This is the last wheel of a microscope's fine-focus train, 3,000 a year: it takes a 52:14 reduction from a 14-tooth pinion (module 0.4, 20°, profile shift +0.3) whose axis lies 13.2 mm away, and turns the hollow focus shaft with it. From that shaft's end face, the shaft has a 6 mm bore 9 mm deep, the small pinion's teeth lie 0.1 to 2.7 mm outward, the next gear on the same axis starts at 2.6 mm, and a fixed sleeve, 13 mm inside and 22.5 mm outside, ends 0.1 mm behind the face. A 3 mm fine-focus shaft passes through the middle and needs a bearing here; when a hand forces the coarse knob against its stop, up to 500 N mm goes through the wheel.

The wheel must pass on 500 N mm and also guide a 3 mm shaft. Wheel and hub are one piece of 42CrMo4, turned and then hobbed.

The ratio gives 52 teeth. Their profile shift of -0.3 balances the pinion's +0.3 and keeps the centres at 13.2 mm. The toothed disc is 2.5 mm thick, 0.1 mm short of the next gear. Its back also overlaps the sleeve's end and so stops the focus shaft from sliding inward.

Steel is there for the teeth. The force is 500 / 10.4 = 48 N, and at a root 0.74 mm thick it gives 48 x 0.9 / (2.5 x 0.74² / 6) = 190 MPa with all of it on one tooth's tip.

The 8 mm hub is 6.03 mm across for a press fit in the 6 mm bore, with a tapered tip to start it straight. The 3.05 mm bore runs through hub and disc, which gives the fine shaft 10.5 mm of bearing.

The part in build123d (millimetres):

```python
"""Output wheel."""

import math
from build123d import *

def sin(angle):
    return math.sin(math.radians(angle))


def cos(angle):
    return math.cos(math.radians(angle))


def tan(angle):
    return math.tan(math.radians(angle))


def polar(radius, angle):
    return radius * cos(angle), radius * sin(angle)


FINE_D = 3
MODULE, SMALL, LARGE, SHIFT, BACKLASH = 0.4, 14, 52, 0.3, 0.06
CENTRES = MODULE * (SMALL + LARGE) / 2
GEAR_STEP = 2.5


def turned(profile):
    with BuildPart() as part:
        with BuildSketch(Plane.XZ):
            Polygon(*profile, align=None)
        revolve(axis=Axis.Z)
    return part.part


def teeth(count, module, shift=0.0, backlash=BACKLASH, start=0.0):
    """Outline of an involute gear with a tooth at the angle start."""
    pitch = module * count / 2
    base, root, tip = pitch * cos(20), pitch + (shift - 1.25) * module, pitch + (shift + 1) * module
    involute = lambda r: math.sqrt(max(r * r / base**2 - 1, 0)) - math.acos(min(base / r, 1))
    half = lambda r: math.degrees((math.pi * module / 2 + 2 * shift * module * tan(20) - backlash) / (2 * pitch) + involute(pitch) - involute(r))
    flank = [root, (root + tip) / 2, tip]
    with BuildSketch() as outline:
        with BuildLine():
            for k in range(count):
                at = start + 360 * k / count
                rise, fall = ([polar(r, at + side * half(r)) for r in flank] for side in (-1, 1))
                ThreePointArc(*rise)
                Line(rise[-1], fall[-1])
                ThreePointArc(*fall[::-1])
                Line(fall[0], polar(root, at + 360 / count - half(root)))
        make_face()
    return outline.sketch


WHEEL_HUB = (6, 8)


def tip_radius(count, shift):
    return MODULE * (count / 2 + 1 + shift)


PRESS = 0.015  # on the radius
OUTPUT_WHEEL = [(FINE_D / 2 + 0.025, -WHEEL_HUB[1]), (WHEEL_HUB[0] / 2 - 0.2, -WHEEL_HUB[1]), (WHEEL_HUB[0] / 2 + PRESS, 0.5 - WHEEL_HUB[1]), (WHEEL_HUB[0] / 2 + PRESS, 0),
                (tip_radius(LARGE, -SHIFT), 0), (tip_radius(LARGE, -SHIFT), GEAR_STEP), (FINE_D / 2 + 0.025, GEAR_STEP)]
blank = OUTPUT_WHEEL
outline = teeth(LARGE, MODULE, -SHIFT)
width = GEAR_STEP

with BuildPart() as gear:
    add(turned(blank))
    with BuildSketch():
        Circle(CENTRES)
        add(outline, mode=Mode.SUBTRACT)
    extrude(amount=width, mode=Mode.SUBTRACT)

result = gear.part
```
